Three aluminium risers carry 1,600 A each, side by side. A short circuit tries to throw them apart, so they must be tied together at two places by an insulating part: 2 per unit, 2,400 a year.

The datum is the middle riser's centre line and the row of bolts.

- Risers: 90 wide, at 0 and ±115.
- Each has two M12 bolts, 44.45 apart, with washers 24 across and 2.5 thick under the part.
- The pull along the part is about 16 kN at an outer riser.
- Creepage between phases must be at least 32.
- At the front place, two upright barriers 3 thick stand at ±57.5. Each has an open slot 10.3 wide for this part. The slot's floor is 14 below the bolts, and the barriers must be kept from lifting out.
- Surroundings may reach 105 °C.

The load runs along the part, so pultruded glass polyester fits: its fibres run the same way and it insulates. A flat bar, 340 × 40 × 10, is sawn to length, notched and drilled in a jig.

Six 13.5 mm holes take the bolts. Across a hole, (40 - 13.5) × 10 = 265 mm², 16 kN gives 60 MPa. The ends run 33 mm past the outer holes' centres, so the bolts don't shear out along the fibres.

The risers' edges are only 25 mm apart. Resting on the washers instead of on the risers, the bar has 46 mm of surface between phases.

Two notches in the lower edge, 3.3 wide and 8 deep, halve into the barriers and hold them down. They make the weakest section: the 32 × 10 mm left there lies 4 mm off the row of bolts, so 16 kN gives 16,000 / 320 = 50 MPa of pull and 16,000 × 4 / (10 × 32² / 6) = 38 MPa of bending, 88 MPa in all. Pultruded glass polyester takes about 240 MPa along its fibres when cold, and the bar would hold even if the heat halved that. The other place doesn't need them, but one shape for both keeps a single part in stock.

CAD program (CadQuery, mm):

```python
"""Riser brace."""

import cadquery as cq

BRACE_L = 340
BRACE_H = 40
BRACE_T = 10
BRACE_NOTCH = 8
M12_HOLE = 13.5
POLE_PITCH = 115
POLES = (-POLE_PITCH, 0, POLE_PITCH)
WALLS = (-POLE_PITCH / 2, POLE_PITCH / 2)
SCREEN_T = 3
SCREEN_PLAY = 0.3
NEMA = 44.45

BRACE_BOLTS = [(x, 0) for pole in POLES for x in (pole - NEMA / 2, pole + NEMA / 2)]


def make_riser_brace():
    """Two tie the three risers together against a fault's forces. The front one halves into the barriers and holds them down."""
    return (
        cq.Workplane("XY")
        .rect(BRACE_L, BRACE_H)
        .pushPoints(BRACE_BOLTS)
        .circle(M12_HOLE / 2)
        .extrude(BRACE_T)
        .pushPoints([(x, -BRACE_H / 2) for x in WALLS])
        .rect(SCREEN_T + SCREEN_PLAY, 2 * BRACE_NOTCH)
        .cutBlind(BRACE_T)
    )


result = make_riser_brace()
```
